Blades on a mower must stop when their clutch is switched off. Two of these parts do it: a magnet under each draws the rim of a spinning steel disc against it. Positions are from the shaft's axis, along a line outward through the magnet's centre and to either side of it.
- Disc: 65.5 mm radius. It meets the part's underside, outside the 60.5 mm radius of a rotor, and is pulled with about 62 N.
- Magnet: from 69 to 90 mm out and 12.5 mm to each side, under the same face. It gives about 0.17 mWb, which must reach the disc.
- Two 5 mm rivets with 10.5 mm heads, on 7.5 mm bushes: one 74 mm out and 14 mm left, the other 85 mm out and 14 mm right.
- The second place is a mirror image. One part should serve both.
- An 8 mm pin stands 82 mm out, 24° to the left.
- Dry friction, wet grass. 120,000 a year.

The shoe is both a magnet's pole piece and a brake face. Soft steel carries the flux, and case hardening gives it a skin that resists wear. At this volume it is blanked from sheet.

Between magnet and disc the section is 33 x 3.42 = 113 mm², so 0.17 mWb gives 1.5 T. A 2 mm sheet would need 2.6 T, more than soft steel carries.

The inner edge is an arc of 62 mm radius, which laps the disc's rim by 3.5 mm. On the left a toe extends the edge by 4 mm, for more rubbing length. Contact is about 100 mm², so 62 N presses with only 0.6 MPa.

The body covers the whole magnet. Round ears of 6.3 mm radius carry the rivets, 1 mm wider all round than their heads, and the left one stays 9 mm from the pin.

Both faces are alike, with edges rounded to 0.4 mm so that they don't scrape the disc. Turned over, the same shoe fits the mirrored place.

The model, in FreeCAD:

```python
"""Brake shoe."""

import math

import FreeCAD as App
import Part
from FreeCAD import Vector

PLATE = 3.42  # 10 gauge sheet
RIVET_HOLE = 5.2
SHOE_IN_R = 62
SHOE_OUT = 91.5
SHOE_W = 29
SHOE_TOE = 4
EAR_R = 6.3
SHOE_RIVETS = [(74, 14), (85, -14)]
CORNER_R = 2.2


def line(start, end):
    return Part.LineSegment(start, end).toShape()


def arc(centre, start, end):
    """The shorter arc about centre from start to end."""
    radius = (start - centre).Length
    middle = (start - centre) + (end - centre)
    middle.normalize()
    return Part.Arc(start, centre + middle * radius, end).toShape()


def shoe_plan():
    half = SHOE_W / 2
    toe = half + SHOE_TOE
    r = CORNER_R
    origin = Vector(0, 0, 0)
    ear_1, ear_2 = [Vector(x, y, 0) for x, y in SHOE_RIVETS]

    # centres of the corner fillets, counter-clockwise from the outer corner
    reach = EAR_R + r
    y_1 = half + r
    y_2 = toe + r
    y_3 = toe - r
    y_4 = -half + r
    y_5 = -half - r
    c_0 = Vector(SHOE_OUT - r, half - r, 0)
    c_1 = Vector(ear_1.x + math.sqrt(reach**2 - (y_1 - ear_1.y) ** 2), y_1, 0)
    c_2 = Vector(ear_1.x - math.sqrt(reach**2 - (y_2 - ear_1.y) ** 2), y_2, 0)
    c_3 = Vector(math.sqrt((SHOE_IN_R + r) ** 2 - y_3**2), y_3, 0)
    c_4 = Vector(math.sqrt((SHOE_IN_R + r) ** 2 - y_4**2), y_4, 0)
    c_5 = Vector(ear_2.x - math.sqrt(reach**2 - (y_5 - ear_2.y) ** 2), y_5, 0)

    # ends of the lines and arcs
    ear_end = ear_2.x + math.sqrt(EAR_R**2 - (half + ear_2.y) ** 2)
    on_ear = EAR_R / reach
    on_inner = SHOE_IN_R / (SHOE_IN_R + r)
    p = [
        Vector(SHOE_OUT, -half, 0),
        Vector(SHOE_OUT, c_0.y, 0),
        Vector(c_0.x, half, 0),
        Vector(c_1.x, half, 0),
        ear_1 + (c_1 - ear_1) * on_ear,
        ear_1 + (c_2 - ear_1) * on_ear,
        Vector(c_2.x, toe, 0),
        Vector(c_3.x, toe, 0),
        c_3 * on_inner,
        c_4 * on_inner,
        Vector(c_4.x, -half, 0),
        Vector(c_5.x, -half, 0),
        ear_2 + (c_5 - ear_2) * on_ear,
        Vector(ear_end, -half, 0),
    ]
    edges = [
        line(p[0], p[1]),
        arc(c_0, p[1], p[2]),
        line(p[2], p[3]),
        arc(c_1, p[3], p[4]),
        arc(ear_1, p[4], p[5]),
        arc(c_2, p[5], p[6]),
        line(p[6], p[7]),
        arc(c_3, p[7], p[8]),
        arc(origin, p[8], p[9]),
        arc(c_4, p[9], p[10]),
        line(p[10], p[11]),
        arc(c_5, p[11], p[12]),
        arc(ear_2, p[12], p[13]),
        line(p[13], p[0]),
    ]
    return Part.Face(Part.Wire(edges))


plan = shoe_plan().translated(Vector(0, 0, -PLATE / 2))
shoe = plan.extrude(Vector(0, 0, PLATE))
rims = [e for e in shoe.Edges if abs(e.CenterOfMass.z) > PLATE / 4]
shoe = shoe.makeFillet(0.4, rims)
for x, y in SHOE_RIVETS:
    shoe = shoe.cut(Part.makeCylinder(RIVET_HOLE / 2, 2 * PLATE, Vector(x, y, -PLATE)))

result = shoe
Part.show(result)
```
